- Closes the front of a crawler's hood and carries a removable plate with sonar and camera.
- The face is a flat trapezium: 408 wide at the foot, 134 at the top, 286 along its slope. The 2 mm sheets of hood and deck meet it on all sides.
- From the middle of the foot (across, up the slope), the plate is held by nine M5 screws: (±110, 14), (±164, 53), (±115, 154), (±67, 255), (0, 272). They are driven from outside, with no access behind.
- Instruments and leads, up to 70 across, pass through from the plate.
- They weigh under 3 kg. The hood floods, so there is no pressure.
- 40 a year.

The instruments hang on the removable plate, so this piece only has to join the hood's edges and offer threads. That makes it a ring. I cut it flat from 2 mm 5052, like the sheets it is welded to.

The border is 26 mm wide at the foot and about 25 at the top and sides, where the edge is set back for the corner welds. That puts the screws near its middle. The opening left inside is about 325 mm wide at the bottom and 101 at the top. Sonar, camera and leads come through it with the plate. Its corners have 10 mm radii.

M5 has a pitch of 0.8 mm, so a thread cut in 2 mm sheet would hold on two and a half turns. Loose nuts can't be held from behind. The nine holes are therefore 6.4 mm and take clinch nuts, pressed in from the back after welding.

The model, in CadQuery:

```python
"""Nose frame, where it stands in the crawler: the nose points to -x, and z is up.

The middle of the foot, on the outer face, is at (-876, 0, 450); from there the face slopes up and back.
"""

import math
import cadquery as cq

LEFT, RIGHT = -1, 1
SIDES = (LEFT, RIGHT)
SKIN, WELD_GAP = 2, 0.04
DECK_Z = 450
BROW, RIDGE, CHIN = cq.Vector(-715, 67, 686), cq.Vector(-35, 103, 724), cq.Vector(-876, 204, DECK_Z)
NOSE_FRAME_WIDTH = 26


def across(point, s=LEFT):
    return cq.Vector(point.x, s * point.y, point.z)


CHEEK_NORMAL = (RIDGE - BROW).cross(CHIN - BROW)
TOP_NORMAL = (RIDGE - BROW).cross(cq.Vector(0, 1, 0))
NOSE_WAY = across(BROW - CHIN, 0)
NOSE_PLANE = cq.Plane(across(CHIN, 0), (0, -1, 0), cq.Vector(0, -1, 0).cross(NOSE_WAY))


def ridge_setback(normal):
    """The room for the corner weld between the nose and the facet with the given normal."""
    return SKIN * math.tan(NOSE_PLANE.zDir.getAngle(normal) / 2) + WELD_GAP


def nose_half_width(v):
    return CHIN.y + (BROW.y - CHIN.y) * v / NOSE_WAY.Length


def nose_outline(side, top, foot):
    """The nose's trapezium, drawn in by side at the sides, by top at the top and by foot at the deck."""
    slant = side * math.hypot(1, (CHIN.y - BROW.y) / NOSE_WAY.Length)
    return [(s * (nose_half_width(v) - slant), v) for s, v in ((-1, foot), (1, foot), (1, NOSE_WAY.Length - top), (-1, NOSE_WAY.Length - top))]


NOSE_SCREWS = [(s * (nose_half_width(v) - 15), v) for s in SIDES for v in (53, 154, 255)] + [(0, NOSE_WAY.Length - 14), (-110, 14), (110, 14)]

window = nose_outline(NOSE_FRAME_WIDTH, NOSE_FRAME_WIDTH, NOSE_FRAME_WIDTH)
opening = cq.Workplane(NOSE_PLANE).placeSketch(cq.Sketch().polygon(window + window[:1]).vertices().fillet(10)).extrude(-SKIN)

result = (
    cq.Workplane(NOSE_PLANE)
    .polyline(nose_outline(ridge_setback(CHEEK_NORMAL), ridge_setback(TOP_NORMAL), WELD_GAP))
    .close()
    .extrude(-SKIN)
    .cut(opening)
    .pushPoints(NOSE_SCREWS)
    .circle(6.4 / 2)  # for M5 clinch nuts
    .cutBlind(-SKIN)
)
```
